Each joint of our robot has a servo that is sold without its bottom cover. This part closes it and links it to the next module. There are 14 in a robot, 28,000 a year.

Datum: output axis = z, x towards the servo's lug. The case spans x = -10.25 to 30.25 and is 20 mm wide, open at z = -12.5. M2 x 20 screws enter it from below at x = -7.8 and 27.8, y = ±7.5. The lug's underside is at z = 8.3, reaching x = 37.5, with 4.2 mm holes at (34.5, ±5).

A U-shaped lever swings 90° each way; its web passes 16.5 mm from the axis. Its idle cheek lies at z = -22.4 and must be able to rise 4 mm during assembly. The cheek turns on an ABS pin whose 6 mm stem, 4.1 long, sits in your back on the axis and brings 36 N sideways.

At the far end, near x = 38 and z = -2.5, a tab slides in along y: 14.4 mm square, 2.5 high, neck 11.6, button 5.6. It brings 16 N along z, acting 56 mm further out. On six of the 14 the foot's tab slides in instead, which has the same section but is 20 mm long.

The lever's 4 mm lift fixes the back: at z = -18.3 it leaves 4.1 mm, so the lever passes over without being sprung. Between there and the servo I have a shallow tray with a 2 mm floor and 2.2 mm walls. The four screw heads lie in notches in its back.

The piece is L-shaped. Its end rises to the lug, where two hollow 4 mm posts stand in the holes and keep the end from shifting. The slot in the end face runs right through along y, so the next module can come from either side. Its floor carries a leaf 1.3 mm thick that lies across the slot, with two ramped teeth 0.5 mm high that hold the button between them. A slide can form that leaf through the slot's own neck.

The pin's seat is a blind hole in a boss with ribs, so no dirt reaches the open servo. I mould the holder in ABS: it suits this number, its leaf can bend, and the ABS pin can be solvent cemented into it.

The model, in FreeCAD:

```python
"""Servo holder. L-shaped holder: its tray closes the servo from below, its end carries the lug and a slot."""

import math
import FreeCAD as App
import Part
from FreeCAD import Vector

DRAFT = 0.6
WALL = 2.2
GAP = 0.2  # between the faces of two clipped pieces; their seats close it
TAB, TAB_NECK, TAB_HIGH, TAB_LAND, TAB_BEVEL = 14.4, 11.6, 2.5, 0.9, 0.25
FLANK_ANGLE = 20  # from the face: so flat that a load doesn't wedge the lips apart
CLIP_PLAY, FLANK_PLAY = 0.1, 0.05  # a side; under the head, where crush ribs on the mating tab take it up
SEAT = 16
CATCH_D = 5.6
TRACK_DEEP = 0.5
RAMP_FROM = 3.2
LEAF_WIDE, SLIT = TAB_NECK + 2 * CLIP_PLAY, (TAB - TAB_NECK) / 2 - TAB_BEVEL
CROSS_WIDE, CROSS_THICK, CROSS_TIP, TOOTH_FROM = 9, 1.3, 2.2, 0.8
SERVO_LONG, SERVO_WIDE, SERVO_NOSE = 40.5, 20, 10.25
SERVO_END = SERVO_LONG - SERVO_NOSE
SERVO_FLOOR = -12.5
LUG_UNDER = 8.3
LUG_THICK = 2.5
LUG_HOLE_X = 34.5
LUG_PITCH = 10
POST_D = 4
CASE_SCREWS = [(x, y) for x in (-7.8, 27.8) for y in (-7.5, 7.5)]
SPLINE_LONG = 4
LEVER_SPAN = 50
LEVER_THICK = 2.6
CHEEK_IN = LEVER_SPAN / 2 - LEVER_THICK
PIVOT_SEAT_D = 6
PIVOT_SEAT_LONG = 4.1
CEMENT = 0.05  # play across a solvent-cemented seat
HOLDER_BACK, HOLDER_FLOOR, HOLDER_END, SLOT_Z = SPLINE_LONG + 0.1 - CHEEK_IN, 2, 38, -2.5


def lean(height, angle=DRAFT):
    """How far a drafted wall leans over that height."""
    return height * math.tan(math.radians(angle))


def line(a, b):
    return Part.LineSegment(a, b).toShape()


def arc(a, b, c):
    return Part.Arc(a, b, c).toShape()


def outline(x, y, z, left=0.0, right=0.0):
    """A rectangle between two x and two y, with the radii of its left and right corners."""
    east, north = Vector(1, 0, 0), Vector(0, 1, 0)
    corners = []
    for px, py, come, go, r in (
        (x[0], y[0], -north, east, left),
        (x[1], y[0], east, north, right),
        (x[1], y[1], north, -east, right),
        (x[0], y[1], -east, -north, left),
    ):
        p = Vector(px, py, z)
        corners.append((p - come * r, p + (go - come) * (r * (1 - math.sqrt(0.5))), p + go * r, r))
    edges = []
    for corner, following in zip(corners, corners[1:] + corners[:1]):
        if corner[3] > 0:
            edges.append(arc(*corner[:3]))
        edges.append(line(corner[2], following[0]))
    return Part.Wire(edges)


def drafted(x, y, z, height, angle=DRAFT, left=0.0, right=0.0):
    """A block on such a rectangle, whose walls lean inward away from z."""
    d = lean(abs(height), angle)
    far = outline(
        (x[0] + d, x[1] - d),
        (y[0] + d, y[1] - d),
        z + height,
        left - d if left else 0,
        right - d if right else 0,
    )
    return Part.makeLoft([outline(x, y, z, left, right), far], True, True)


def flank(x):
    """The height of the tab's flank at x from its middle."""
    return TAB_HIGH - TAB_LAND - lean(TAB / 2 - x, FLANK_ANGLE)


def dovetail(play=0.0, lift=0.0, root=0.6):
    """The clip's section: a neck that flares to a bevelled head. A slot has play at its sides and floor and lift under the head."""
    neck, head, top = TAB_NECK / 2 + play, TAB / 2 + play, TAB_HIGH + play
    half = [(neck, -root), (neck, flank(neck) - lift), (head, flank(head) - lift), (head, top - TAB_BEVEL), (head - TAB_BEVEL, top)]
    return [*half, *[(-x, z) for x, z in half[::-1]]]


def seat():
    """What a clip's face at z = 0 bears on."""
    return Part.makeBox(SEAT, SEAT, 0.4 + GAP / 2, Vector(-SEAT / 2, -SEAT / 2, -0.4))


FLOOR_DEEP = TAB_HIGH + CLIP_PLAY - GAP
SUNK_FLOOR = FLOOR_DEEP + TRACK_DEEP
CROSS_BACK = SUNK_FLOOR + CROSS_THICK


def slot(start, end):
    """What the female clip takes out of a face at z = 0 that looks toward +z. It runs along y."""
    points = [Vector(x, start, GAP - z) for x, z in dovetail(CLIP_PLAY, FLANK_PLAY, root=2)]
    return Part.Face(Part.makePolygon(points + points[:1])).extrude(Vector(0, end - start, 0))


def slits():
    """What cuts a leaf free in a slot's floor, from the slot's side to the leaf's tip."""
    start, deep = -LEAF_WIDE / 2, CROSS_BACK - FLOOR_DEEP
    wide = CROSS_WIDE + 2 * SLIT
    around = Part.makeBox(CROSS_TIP + SLIT - start, wide, deep, Vector(start, -wide / 2, -CROSS_BACK))
    leaf = Part.makeBox(CROSS_TIP - start, CROSS_WIDE, deep, Vector(start, -CROSS_WIDE / 2, -CROSS_BACK))
    return around.cut(leaf)


def catch_hole(deep):
    """The hole in a slot's floor that the button clicks into."""
    return Part.makeCylinder(CATCH_D / 2, deep + 0.5, Vector(0, 0, -FLOOR_DEEP - deep))


def cross_slot(start, end):
    """A slot whose leaf lies across it, with its tip toward +x. The button's hole lies beside a ramped tooth."""
    track = Part.makeBox(LEAF_WIDE, end - start, TRACK_DEEP, Vector(-LEAF_WIDE / 2, start, -SUNK_FLOOR))
    points = [
        Vector(TOOTH_FROM, y, z)
        for y, z in (
            (-CROSS_WIDE / 2, -SUNK_FLOOR),
            (CROSS_WIDE / 2, -SUNK_FLOOR),
            (RAMP_FROM, -FLOOR_DEEP),
            (-RAMP_FROM, -FLOOR_DEEP),
        )
    ]
    tooth = Part.Face(Part.makePolygon(points + points[:1])).extrude(Vector(CROSS_TIP - TOOTH_FROM, 0, 0))
    cut = track.cut(tooth)
    return cut.multiFuse([slot(start, end), catch_hole(TRACK_DEEP), slits()]).removeSplitter()


# out of the holder's end, with the slot along y
HOLDER_CLIP = App.Placement(Vector(HOLDER_END, 0, SLOT_Z), App.Rotation(Vector(0, 1, 0), 90)).toMatrix()


def boss_outline(z, inset):
    """The pivot pin's boss and its three ribs, drawn in by inset. The corners between them round off by as much."""
    r, half = PIVOT_SEAT_D / 2 + 1.9, 1.4 / 2
    foot = math.sqrt(r**2 - half**2)
    bend = Vector(-foot, r + half, 0).normalize() * inset
    ribs = []
    for angle, length in ((90, SERVO_WIDE / 2), (180, SERVO_NOSE), (270, SERVO_WIDE / 2)):
        turn = App.Rotation(Vector(0, 0, 1), angle)
        side = [
            (foot * (1 - inset / r), -half * (1 - inset / r)),
            (foot + bend.x, -half + bend.y),
            (foot, inset - half),
            (length - inset, inset - half),
        ]
        ribs.append([[turn.multVec(Vector(x, s * y, 0)) + Vector(0, 0, z) for x, y in side] for s in (1, -1)])
    edges = []
    for (near, far), (following, _), angle in zip(ribs, ribs[1:] + ribs[:1], (135, 225, 0)):
        a = math.radians(angle)
        middle = Vector((r - inset) * math.cos(a), (r - inset) * math.sin(a), z)
        edges += [
            line(near[3], far[3]),
            line(far[3], far[2]),
            arc(far[2], far[1], far[0]),
            arc(far[0], middle, following[0]),
            arc(following[0], following[1], following[2]),
            line(following[2], following[3]),
        ]
    return Part.Wire(edges)


def holder_room():
    """The inside of the holder's tray, with the pivot pin's closed boss and its ribs."""
    floor = HOLDER_BACK + HOLDER_FLOOR
    deep = floor - SERVO_FLOOR
    wide = SERVO_WIDE / 2 - WALL
    room = drafted((SERVO_END - SERVO_LONG + WALL, SERVO_END), (-wide, wide), SERVO_FLOOR, deep, 1)
    posts = [
        drafted((x - 3.1, x + 3.1), (y - 3.1, y + 3.1), SERVO_FLOOR, deep, -1, 2.4, 2.4)
        for x, y in CASE_SCREWS
    ]
    top = SERVO_FLOOR - 0.3
    boss = Part.makeLoft([boss_outline(floor, 0.002), boss_outline(top, lean(top - floor, 1))], True, True)
    for solid in [*posts, boss]:
        room = room.cut(solid)
    return room


def holder_pocket():
    """The oblong pocket in the holder's back, which runs on behind the slot's floor."""
    inner, floor = SERVO_END + 1.7, HOLDER_END - CROSS_BACK + lean(SLOT_Z + TAB / 2 - HOLDER_BACK)
    wide = (SERVO_WIDE - 3.2) / 2
    wider, deeper = [
        drafted((inner, outer), (-wide, wide), HOLDER_BACK, deep, DRAFT, 0.8, 0.8)
        for outer, deep in ((HOLDER_END - 1.8, 6), (floor, LUG_UNDER - WALL - HOLDER_BACK))
    ]
    return wider.fuse(deeper).removeSplitter()


sides = (-SERVO_WIDE / 2, SERVO_WIDE / 2)
holder = drafted((-SERVO_NOSE, HOLDER_END), sides, SERVO_FLOOR, HOLDER_BACK - SERVO_FLOOR, DRAFT, 1.2, 1.2)
holder = holder.makeFillet(0.7, [e for e in holder.Edges if e.BoundBox.ZMax < HOLDER_BACK + 0.01])
end = drafted((SERVO_END + 0.1, HOLDER_END), sides, SERVO_FLOOR, LUG_UNDER - SERVO_FLOOR, DRAFT, 0, 1.2)
holder = holder.fuse(end).removeSplitter()

# hollow posts stand in the lug's holes
for y in (-LUG_PITCH / 2, LUG_PITCH / 2):
    post = Part.makeCone(POST_D / 2, POST_D / 2 - lean(LUG_THICK, 1), LUG_THICK, Vector(LUG_HOLE_X, y, LUG_UNDER))
    holder = holder.fuse(post)
    holder = holder.cut(Part.makeCylinder(0.8, LUG_THICK + 0.4, Vector(LUG_HOLE_X, y, LUG_UNDER - 0.4)))

holder = holder.cut(holder_room()).cut(holder_pocket())

# the screws' heads lie in notches
for x, y in CASE_SCREWS:
    middle, half = (x - 0.6, 3) if x < 0 else (x, 2.4)
    across = y + math.copysign(1.5, y)
    notch = outline((middle - half, middle + half), (across - 3.9, across + 3.9), HOLDER_BACK, 2.3, 2.3)
    holder = holder.cut(Part.Face(notch).extrude(Vector(0, 0, HOLDER_FLOOR)))

# blind seat of the pivot pin
holder = holder.cut(Part.makeCylinder((PIVOT_SEAT_D + CEMENT) / 2, PIVOT_SEAT_LONG + 0.4, Vector(0, 0, HOLDER_BACK)))

for x, y in CASE_SCREWS:
    high = SERVO_FLOOR - HOLDER_BACK
    holder = holder.cut(Part.makeCone(1.25, 1.25 - lean(high, 1), high, Vector(x, y, HOLDER_BACK)))

holder = holder.fuse(seat().transformed(HOLDER_CLIP)).removeSplitter()
holder = holder.cut(cross_slot(-SERVO_WIDE, SERVO_WIDE).transformed(HOLDER_CLIP)).removeSplitter()

result = holder
Part.show(result)
```
